The folding joint of a drone's arm holds its position by friction: a 6 mm pin draws a 22 mm friction lining against this part with 1.27 kN, and the part must not turn while the arm does. From the lining's face, the aluminium ear beside it begins at 2.4 mm and has an oblong slot, 15.04 x 10.04 mm, round the pin; the pin's own oblong head, 15 x 10 mm, sits in the same slot with its underside at 5 mm and pulls toward the lining. The joint is folded by hand outdoors, turns through 85°, and 240 pieces a year are wanted.

If the pin's head pressed on the lining itself, its 100 mm² would give nearly 13 MPa. A 22 mm disc spreads the same force over the whole lining, at about 4 MPa. It is 2 mm thick, which leaves 0.4 mm to the ear, so the force goes through the lining and not into the ear.

On its back stands a key, 15 x 10 mm and 3 mm high, which reaches into the ear's slot and stops the disc from turning. The pin's head bears on the key's flat end. A 0.3 mm chamfer helps it into the slot.

I use stainless steel because the friction face must stay smooth in rain, and a coating would wear off. Key and 6 mm bore are milled in one set-up from flat bar, since slot and pin both guide the piece.

The model, in CadQuery:

```python
"""Thrust plate."""

import cadquery as cq

EAR_R = 11
THRUST_T, THRUST_KEY_L, THRUST_CHAMFER = 2, 3, 0.3
PIN_HEAD = (15, 10)


def make_thrust_plate():
    """From its friction face; it spreads the pull of the pin's head over the whole lining."""
    return (
        cq.Workplane("XY")
        .circle(EAR_R)
        .extrude(THRUST_T)
        .faces(">Z")
        .workplane()
        .slot2D(*PIN_HEAD)
        .extrude(THRUST_KEY_L)
        .faces(">Z")
        .edges()
        .chamfer(THRUST_CHAMFER)
        .faces(">Z")
        .workplane()
        .hole(2 * 3)  # H7 for the hinge pin
    )


result = make_thrust_plate()
```
